Background: the top of a servo's case, which closes the gear room, holds the shafts' upper ends and fixes the servo to its panel. Measure from the body centre and the lower seam.

- Body outline 40.16 × 20.16 mm. Locating lips of the deck, 38.12 × 18.12 mm outside, enter by 0.8 mm.
- Panel face at z = 0.4, opening 41 × 20.7 mm; fixings on 48 × 10 mm, 4.3 mm holes for grommets.
- Output axis x = −10.08: 17.6 mm wheel up to z = 6.05; bearing 10 × 2.5 mm from z = 9.9, loaded with 220 N; 6 mm shaft out of the top, ending at z = 17, with an arm turning above z = 13.8.
- Brass bushes, 4 × 1.8 mm, with undersides at z = 9.25 (x = 0.92) and z = 9.05 (x = 9.92). Below them turn 14.76 mm wheels, up to z = 8.6 and z = 1.7; the second has a 10.8 mm bell on top, up to z = 6.15.
- Four 2 mm thread-cutting screws from below at (±17.7, ±7.7), reaching z = 5.4.
- 102 N sideways at the shaft's end.
- A label, 11.4 × 14.4 mm, goes on top.
- Dust; 20,000 a year.

Ears, bearing seats and screw bosses in one closed shape make this a moulding. PA6-GF30 gives the ears their strength and holds cut threads.

The ears are 2.2 mm thick. The side load tips the servo with 102 N × 16.6 mm, about 85 N at each of two holes. On half an ear's width, 3.9 mm from the hole, that is about 44 MPa, and a central rib helps.

Walls are 1 mm, because the 17.6 mm wheel needs the width. The corner blocks are cut back around it and still leave about 1 mm beside the 1.6 mm screw pilots, which are 6.5 mm deep.

The bearing goes in from below, into a 9.96 mm seat, and a lip around the 6.2 mm shaft hole stops it. The bush seats are 3.96 mm. A raised top houses these seats, so the shoulder can stay lower. The mould parts under the ears.

CAD program (FreeCAD, mm):

```python
"""Gear cover."""

from math import radians, sin, tan
import FreeCAD as App
import Part
from FreeCAD import Vector

LENGTH, WIDTH, CORNER_R = 40.16, 20.16, 1.3
WALL = 1.0
DRAFT, INNER_DRAFT = 1.0, 0.5
COVER_Z = 26.3
SHOULDER_Z = 35.7
TOP_Z = 38.5
BOSS_Z = 39.7
SCREW_X, SCREW_Y = 17.7, 7.7
SCREW_PILOT = 1.6
SCREW_PILOT_DEPTH = 6.5
CORNER_BOSS_R = 2.1
SCREWS = [(i * SCREW_X, j * SCREW_Y) for i in (-1, 1) for j in (-1, 1)]
EAR_Z, EAR_T, EAR_SPAN, EAR_W, EAR_R = 26.7, 2.2, 54.5, 18.6, 1.3
MOUNT_X, MOUNT_Y, MOUNT_D, MOUNT_SLOT = 48, 10, 4.3, 2.4  # standard-size servo bay, for rubber grommets
RIB_T, RIB_REACH, RIB_HIGH, RIB_LOW, RIB_EDGE_R = 1.2, 24, 2.0, 0.8, 0.2
CROWN_FOOT = (-19.1, 18.4, 18.1)  # raised top: from x, to x, width
CROWN_HEAD = (-18.5, 16.6, 16.7)
CROWN_R, CROWN_EDGE_R, SHOULDER_EDGE_R = 1.6, 0.5, 0.35
FALL_X, FALL_ANGLE, FALL_R = 2.0, 2.5, 100  # the top falls towards +x, away from the shaft
BOSS_FOOT_D, BOSS_HEAD_D, BOSS_BLEND_R, SHAFT_HOLE_D = 13.2, 11.9, 0.5, 6.2
ROOF_T, CROWN_WALL = 1.3, 1.45
LABEL_X, LABEL_L, LABEL_W, LABEL_T, LABEL_GAP = 10.2, 11.4, 14.4, 0.1, 0.15
LABEL_R = (0.6, 1.3)  # its corners towards the shaft and away from it
FIRST_PINION, SECOND_WHEEL = (0.3, 12, 0.4), (0.3, 48, -0.4)
THIRD_PINION, OUTPUT_WHEEL = (0.4, 12, 0.5), (0.4, 43, -0.5)  # module, teeth, profile shift


def centres(pinion, wheel):
    return pinion[0] * (pinion[1] + wheel[1]) / 2


def tip_d(gear):
    return round(gear[0] * (gear[1] + 2 + 2 * gear[2]), 2)


OUTPUT_X = 10 - LENGTH / 2
CENTRE_X = OUTPUT_X + centres(THIRD_PINION, OUTPUT_WHEEL)
OUTER_X = CENTRE_X + centres(FIRST_PINION, SECOND_WHEEL)
BUSH_D = 4.0
BUSH_L = 1.8
BUSH_BOSS_D = 6.4
BUSH_PROUD = 0.2
BUSH_GRIP = 0.04
PIN_SOCKET_Z = 23.3
END_FLOAT, GEAR_GAP = 0.15, 0.45  # the whole float on each axis, and the room between gears that overlap in plan
FIRST_FACE, SECOND_FACE, THIRD_FACE, OUTPUT_FACE = 1.1, 1.3, 2.0, 3.9
FIRST_Z = PIN_SOCKET_Z + BUSH_L + END_FLOAT / 3
SECOND_Z = FIRST_Z + FIRST_FACE + GEAR_GAP
THIRD_Z = SECOND_Z + SECOND_FACE + GEAR_GAP
THIRD_WHEEL_Z = THIRD_Z + OUTPUT_FACE + GEAR_GAP + 0.1  # the output has end play of its own
OUTER_BUSH_Z = THIRD_WHEEL_Z + THIRD_FACE + GEAR_GAP
CENTRE_BUSH_Z = OUTER_BUSH_Z + 0.2
UPPER_BEARING = (6, 10, 2.5, 8.4)
UPPER_SEAT_D = UPPER_BEARING[1] - 0.04
UPPER_BEARING_Z = 36.2
RELIEF_H = 0.2
OUTPUT_ROOM_D = tip_d(OUTPUT_WHEEL) + 0.5  # cut out of the cover's corner blocks


def outline(corners):
    """A closed wire through (point, radius) corners; radius 0 leaves a corner sharp."""
    bends = []
    for k, (p, r) in enumerate(corners):
        if not r:
            bends.append([p])
            continue
        a = (corners[k - 1][0] - p).normalize()
        b = (corners[(k + 1) % len(corners)][0] - p).normalize()
        half = a.getAngle(b) / 2
        inward = (a + b).normalize()
        bends.append([p + a * (r / tan(half)), p + inward * (r / sin(half) - r), p + b * (r / tan(half))])
    edges = []
    for k, bend in enumerate(bends):
        edges.append(Part.LineSegment(bends[k - 1][-1], bend[0]).toShape())
        if len(bend) == 3:
            edges.append(Part.Arc(*bend).toShape())
    return Part.Wire(edges)


def rounded(length, width, r, z, x=0):
    a, b = length / 2, width / 2
    return outline([(Vector(x + i * a, j * b, z), r) for i, j in ((-1, -1), (1, -1), (1, 1), (-1, 1))])


def rounded_prism(length, width, r, z0, z1, draft):
    """A rounded block from z0 to z1, narrowing towards z1."""
    d = (z1 - z0) * tan(radians(draft))
    return Part.makeLoft([rounded(length, width, r, z0), rounded(length - 2 * d, width - 2 * d, r - d, z1)], True, True)


def peg(x, y, d, z0, z1, draft=0):
    """A round boss or hole of diameter d at z0, narrowing towards z1."""
    height = abs(z1 - z0)
    way = Vector(0, 0, 1 if z1 > z0 else -1)
    if draft:
        return Part.makeCone(d / 2, d / 2 - height * tan(radians(draft)), height, Vector(x, y, z0), way)
    return Part.makeCylinder(d / 2, height, Vector(x, y, z0), way)


def lead_in(x, y, d, z, size=0.2):
    """Chamfers the mouth, at z, of a hole that runs up."""
    return Part.makeCone(d / 2 + size, d / 2 - size, 2 * size, Vector(x, y, z))


def case_outline(inset, block_r, z):
    """The outline inside the case's walls, less a block at each corner, block_r beyond the case screw."""
    x, y = LENGTH / 2 - inset, WIDTH / 2 - inset
    bx, by, r = SCREW_X - block_r, SCREW_Y - block_r, block_r - 0.1
    corners = [(x, -by, 0), (x, by, 0), (bx, by, r), (bx, y, 0), (-bx, y, 0), (-bx, by, r),
               (-x, by, 0), (-x, -by, 0), (-bx, -by, r), (-bx, -y, 0), (bx, -y, 0), (bx, -by, r)]
    return outline([(Vector(px, py, z), pr) for px, py, pr in corners])


def case_room(inset, block_r, z0, z1, draft):
    """The room inside the case's walls and corner blocks, narrowing towards z1."""
    d = (z1 - z0) * tan(radians(draft))
    return Part.makeLoft([case_outline(inset, block_r, z0), case_outline(inset + d, block_r + d, z1)], True, True)


def above_top(z):
    """All that lies above the raised top, whose flat part is at height z."""
    end = z - (LENGTH - FALL_X) * tan(radians(FALL_ANGLE))
    corners = [(-LENGTH, z, 0), (FALL_X, z, FALL_R), (LENGTH, end, 0), (LENGTH, z + 5, 0), (-LENGTH, z + 5, 0)]
    side = outline([(Vector(px, -WIDTH, pz), r) for px, pz, r in corners])
    return Part.Face(side).extrude(Vector(0, 2 * WIDTH, 0))


def crown(z0, top, inset):
    """The raised top from z0 up, its leaning sides set in by inset."""
    foot, head = SHOULDER_Z - COVER_Z, TOP_Z - COVER_Z
    sections = []
    for z in (z0, top + 0.3):
        x0, x1, width = (a + (b - a) * (z - foot) / (head - foot) for a, b in zip(CROWN_FOOT, CROWN_HEAD))
        sections.append(rounded(x1 - x0 - 2 * inset, width - 2 * inset, max(CROWN_R - inset, 0.6), z, (x0 + x1) / 2))
    part = Part.makeLoft(sections, True, True).cut(above_top(top)).removeSplitter()
    if not inset:
        part = part.makeFillet(CROWN_EDGE_R, [e for e in part.Edges if e.BoundBox.ZMin > top - 1.2
                                              and (e.BoundBox.YMin * e.BoundBox.YMax > 0 or abs(e.CenterOfMass.x) > 15)])
    return part


def roof_room(z0, top):
    """The room under the raised top, clear of the corner blocks."""
    return crown(z0, top, CROWN_WALL).common(case_room(WALL + 0.1, CORNER_BOSS_R + 0.1, z0, top, DRAFT))


def label_plane(z):
    """The sloping top at the label's middle, for a flat top at height z."""
    return App.Placement(Vector(LABEL_X, 0, z - (LABEL_X - FALL_X) * tan(radians(FALL_ANGLE))),
                         App.Rotation(Vector(0, 1, 0), FALL_ANGLE))


def label_outline(more=0):
    a, b = LABEL_L / 2 + more, LABEL_W / 2 + more
    near, far = LABEL_R[0] + more, LABEL_R[1] + more
    return outline([(Vector(-a, -b, 0), near), (Vector(a, -b, 0), far), (Vector(a, b, 0), far), (Vector(-a, b, 0), near)])


ear, shoulder, top, boss = (z - COVER_Z for z in (EAR_Z, SHOULDER_Z, TOP_Z, BOSS_Z))
seat, seat_end = UPPER_BEARING_Z - COVER_Z, UPPER_BEARING_Z + UPPER_BEARING[2] - COVER_Z

# walls and raised top
cover = rounded_prism(LENGTH, WIDTH, CORNER_R, ear, shoulder, DRAFT)
cover = cover.makeFillet(SHOULDER_EDGE_R, [e for e in cover.Edges if abs(e.CenterOfMass.z - shoulder) < 1e-3])
cover = cover.fuse(Part.Face(rounded(LENGTH, WIDTH, CORNER_R, 0)).extrude(Vector(0, 0, ear))).removeSplitter()
cover = cover.fuse(crown(shoulder - 0.5, top, 0)).removeSplitter()
cover = cover.fuse(Part.makeCone(BOSS_FOOT_D / 2, BOSS_HEAD_D / 2, boss - top, Vector(OUTPUT_X, 0, top))).removeSplitter()
cover = cover.makeFillet(CROWN_EDGE_R, [e for e in cover.Edges if abs(e.CenterOfMass.z - boss) < 1e-3])
cover = cover.makeFillet(BOSS_BLEND_R, [e for e in cover.Edges if isinstance(e.Curve, Part.Circle)
                                        and abs(e.Curve.Radius - BOSS_FOOT_D / 2) < 1e-3])
label = Part.Face(label_outline(LABEL_GAP)).extrude(Vector(0, 0, -0.5))
label.Placement = label_plane(top + 0.5 - LABEL_T)
cover = cover.cut(label)

# ears with their ribs and slotted holes
cover = cover.fuse(rounded_prism(EAR_SPAN, EAR_W, EAR_R, ear, ear + EAR_T, DRAFT)).removeSplitter()
cover = cover.makeFillet(0.2, [e for e in cover.Edges if abs(e.CenterOfMass.z - ear - EAR_T) < 1e-3
                               and abs(e.CenterOfMass.x) > LENGTH / 2 + 2])
root, face = LENGTH / 2 - 0.3, ear + EAR_T
side = [(root, face), (RIB_REACH + 0.1, face), (RIB_REACH, face + RIB_LOW), (root, face + RIB_HIGH), (root, face)]
rib = Part.Face(Part.makePolygon([Vector(x, -RIB_T / 2, z) for x, z in side])).extrude(Vector(0, RIB_T, 0))
cover = cover.multiFuse([rib, rib.mirror(Vector(0, 0, 0), Vector(1, 0, 0))]).removeSplitter()
cover = cover.makeFillet(RIB_EDGE_R, [e for e in cover.Edges if abs(abs(e.CenterOfMass.y) - RIB_T / 2) < 1e-3
                                      and abs(e.CenterOfMass.x) > LENGTH / 2 and e.CenterOfMass.z > face + 0.1])
slot_l = EAR_SPAN - MOUNT_X
for i in (-1, 1):
    for j in (-1, 1):
        x, y = i * MOUNT_X / 2, j * MOUNT_Y / 2
        hole = Part.makeCylinder(MOUNT_D / 2, EAR_T, Vector(x, y, ear))
        slot = Part.makeBox(slot_l, MOUNT_SLOT, EAR_T, Vector(i * EAR_SPAN / 2 - slot_l / 2, y - MOUNT_SLOT / 2, ear))
        cover = cover.cut(hole.fuse(slot).removeSplitter())

# gear room
cover = cover.cut(case_room(WALL, CORNER_BOSS_R, 0, shoulder - ROOF_T, INNER_DRAFT))
cover = cover.cut(peg(OUTPUT_X, 0, OUTPUT_ROOM_D, 0, shoulder - ROOF_T, INNER_DRAFT)).removeSplitter()
cover = cover.cut(roof_room(shoulder - ROOF_T, top - ROOF_T)).removeSplitter()
for x, y in SCREWS:
    cover = cover.cut(peg(x, y, SCREW_PILOT, 0, SCREW_PILOT_DEPTH))
    cover = cover.cut(lead_in(x, y, SCREW_PILOT, 0, 0.25))

# seats of the upper bearing and the two pin bushes
cover = cover.fuse(peg(OUTPUT_X, 0, UPPER_BEARING[1] + 2.4, top - 1, seat, DRAFT)).removeSplitter()
cover = cover.cut(peg(OUTPUT_X, 0, UPPER_SEAT_D, seat, seat_end))
cover = cover.cut(lead_in(OUTPUT_X, 0, UPPER_SEAT_D, seat, 0.3))
cover = cover.cut(peg(OUTPUT_X, 0, UPPER_BEARING[3], seat, seat_end + RELIEF_H))
cover = cover.cut(peg(OUTPUT_X, 0, SHAFT_HOLE_D, seat, boss))
for x, z in ((CENTRE_X, CENTRE_BUSH_Z - COVER_Z), (OUTER_X, OUTER_BUSH_Z - COVER_Z)):
    cover = cover.fuse(peg(x, 0, BUSH_BOSS_D, z + BUSH_L, z + BUSH_PROUD, DRAFT)).removeSplitter()
    cover = cover.cut(peg(x, 0, BUSH_D - BUSH_GRIP, z, z + BUSH_L))
    cover = cover.cut(lead_in(x, 0, BUSH_D - BUSH_GRIP, z + BUSH_PROUD))

result = cover.removeSplitter()
Part.show(result)
```
